In an oil-filled transformer, one sliding bar moves three copper contact bridges together, ±44 mm from its middle position, and insulates the phases from each other. The bridges are round-ended, 36 x 14 x 12 mm, at 460 mm centres with one in the middle; they stand 6 mm proud of the bar, and each is pushed outward by two 20 N springs 8 mm across, 20 mm apart and 13 mm long as fitted. A pinion of module 2, 21 teeth, 20° and 24 mm width drives the opposite face, 230 mm from the middle; in the middle position one of its teeth points straight at the bar. Four guides 24 mm thick, at ±108 and ±352 mm, will be cut to fit round the bar. A jammed switch can see 10 N m at the pinion. 500 a year, in oil at 100 °C.

The bar must insulate, slide and carry teeth in hot oil. Phenolic laminate does all three, so the rack is cut straight into it.

The section is 30 x 24 mm. Each bridge gets a pocket 8 mm deep; it sits 6 mm in, which leaves 2 mm to give. The spring holes go down 19 mm, 6 for the bridge and 13 for the spring, and leave 5 mm of material. The length of 980 mm puts about 12 mm beyond the outer pockets.

The rack has 21 gaps, 4.5 mm deep. At both ends of travel it stops just short of the guides beside it, so no tooth rubs in a window. 10 N m gives 10 / 0.021 = 476 N; on one tooth, 4.9 mm thick at its root, that is about 23 MPa. The laminate bears this along its layers, but across them it could split the teeth off. So the bar must be sawn from sheet 30 mm thick, not 24 mm: the layers then stand edge-on to the rack's face and run up into the teeth.

The long edges are chamfered by 3 mm. Pockets and chamfers are routed from sawn bar, and the rack is milled last.

The model, in build123d:

```python
"""Switch slide. Rack teeth in the face at z = 0, pockets for the three bridges in the face opposite."""

from math import pi, radians, tan
from build123d import *

LIMB_PITCH = 460
SHAFT_Y = 230
MODULE = 2
PRESSURE_ANGLE = 20
BACKLASH = 0.2
RACK_GAPS = 21
SLIDE_L, SLIDE_W, SLIDE_H, SLIDE_CHAMFER, SLIDE_PLAY = 980, 24, 30, 3, 0.3
BRIDGE_L = 36
BRIDGE_W = 14
BRIDGE_T = 12
BRIDGE_POCKET = 8
CONTACT_SPRING_L = 13
CONTACT_SPRING_PITCH = 20
SPRING_HOLE, SPRING_HOLE_DEPTH = 8.5, BRIDGE_T / 2 + CONTACT_SPRING_L
ABOVE = (Align.CENTER, Align.CENTER, Align.MIN)

slope, middle = tan(radians(PRESSURE_ANGLE)), (pi * MODULE + BACKLASH) / 4
mouth, root, depth = middle + MODULE * slope, middle - 1.25 * MODULE * slope, 2.25 * MODULE
with BuildPart() as slide:
    Box(SLIDE_L, SLIDE_H, SLIDE_W, align=ABOVE)
    chamfer(slide.edges().filter_by(Axis.X), SLIDE_CHAMFER)
    with BuildSketch(Plane.XZ), Locations((SHAFT_Y, 0)), GridLocations(pi * MODULE, 0, RACK_GAPS, 1):
        Polygon((-mouth, 0), (mouth, 0), (root, depth), (-root, depth), align=None)
    extrude(amount=SLIDE_H, both=True, mode=Mode.SUBTRACT)
    with BuildSketch(Plane.XY.offset(SLIDE_W)), GridLocations(LIMB_PITCH, 0, 3, 1):
        SlotOverall(BRIDGE_L + SLIDE_PLAY, BRIDGE_W + SLIDE_PLAY)
    extrude(amount=-BRIDGE_POCKET, mode=Mode.SUBTRACT)
    with Locations((0, 0, SLIDE_W)), GridLocations(LIMB_PITCH, 0, 3, 1), GridLocations(CONTACT_SPRING_PITCH, 0, 2, 1):
        Hole(SPRING_HOLE / 2, SPRING_HOLE_DEPTH)

result = slide.part
```
